One motor at a robot's elbow has a 14 mm power cable and a 7 mm encoder cable, and both must be held where they cross the casting, so that the arm's movement doesn't tug at the plugs. A small split clamp with a 30 mm bore, 30 mm wide, is already chosen. What's missing is the filling that fits the two cables to it. It must be possible to renew it with the cables and their plugs in place, so nothing can be threaded over their ends. 200 a year, dry surroundings.

The cables can't be threaded, so the filling has to open. It is an NBR disc, 20 mm thick, with a 1 mm slit running from the edge through the small hole and into the large one. One slit serves both cables: the power cable goes in first, then the encoder cable.

The holes match the cables at 14 and 7 mm. They are placed so that 3 mm of rubber lies between them and 3.75 mm remains outside each, which spreads the grip evenly. The disc is 31.5 mm across, 1.5 mm over the clamp's bore, so tightening the clamp shuts the slit and presses the rubber onto both cables.

Outline, holes and slit are all cut by water jet in one pass from slab, with no tool to pay for. A laser would char rubber this thick.

The part in build123d (millimetres):

```python
"""Neck insert."""

import math
from typing import NamedTuple
from build123d import *

class PipeClamp(NamedTuple):
    """A DIN 3015-1 clamp: two like halves, which two M6 screws draw shut."""
    bore: float
    length: float
    pitch: float
    height: float
    width: float = 30


LINES = {"power 1": (14, 25, 90), "power 2": (14, 26, 0), "power 3": (14, 0, 0), "power 4": (10, 13.5, 0), "power 5": (10, 13.5, 240), "power 6": (10, 13.5, 300),
         "encoder 1": (7, 24, 60), "encoder 2": (7, 24, 300), "encoder 3": (7, 19.5, 30), "encoder 4": (7, 19.5, 330), "encoder 5": (7, 19.5, 210), "encoder 6": (7, 19.5, 270),
         "user": (10, 13.5, 60), "air 1": (12, 13.5, 120), "air 2": (12, 13.5, 180), "earth": (5, 19.5, 150)}
INSERT_THICK = 20
INSERT_OVER = 3
NECK_CLAMP_SIZE = PipeClamp(30, 59, 40, 42)
NECK_LINES = {"power 3": (-5, 0), "encoder 3": (8.5, 0)}


def corners(width, height, centre=(0, 0)):
    return [(centre[0] + a * width / 2, centre[1] + b * height / 2) for a, b in ((1, 1), (-1, 1), (-1, -1), (1, -1))]


PZ = (0, 0, 1)


def outline(plane, points):
    """A face through points (x, y); a third number rounds that corner."""
    runs = []
    for before, here, after in zip([points[-1], *points], points, [*points[1:], points[0]]):
        p = Vector(here[:2])
        if len(here) < 3:
            runs.append((p,))
            continue
        a, b = (Vector(before[:2]) - p).normalized(), (Vector(after[:2]) - p).normalized()
        half = math.acos(a.dot(b)) / 2
        leg = here[2] / math.tan(half)
        runs.append((p + a * leg, p + (a + b).normalized() * (here[2] / math.sin(half) - here[2]), p + b * leg))
    edges = []
    for run, following in zip(runs, [*runs[1:], runs[0]]):
        if len(run) == 3:
            edges.append(Edge.make_three_point_arc(*run))
        if (run[-1] - following[0]).length > 1e-6:
            edges.append(Edge.make_line(run[-1], following[0]))
    face = Face(Wire(edges))
    return plane * (face if face.normal_at().Z > 0 else -face)


def disc(plane, d, centre=(0, 0)):
    return plane * Face(Wire.make_circle(d / 2, Plane(origin=centre)))


def oblong(plane, width, height, r=0, centre=(0, 0)):
    return outline(plane, [(*p, r) if r else p for p in corners(width, height, centre)])


def flat_piece(face, thickness, holes=(), windows=()):
    """A blank with round holes (x, y, diameter) and windows."""
    with BuildPart() as piece:
        extrude(face, thickness, dir=PZ)
        if holes or windows:
            extrude([*(disc(Plane.XY, d, (x, y)) for x, y, d in holes), *windows], thickness, dir=PZ, mode=Mode.SUBTRACT)
    return piece.part


holes = [disc(Plane.XY, LINES[name][0], at) for name, at in NECK_LINES.items()]

result = flat_piece(disc(Plane.XY, NECK_CLAMP_SIZE.bore + INSERT_OVER / 2).cut(*holes, oblong(Plane.XY, NECK_CLAMP_SIZE.bore, 1, centre=(NECK_CLAMP_SIZE.bore / 2, 0))), INSERT_THICK)
```
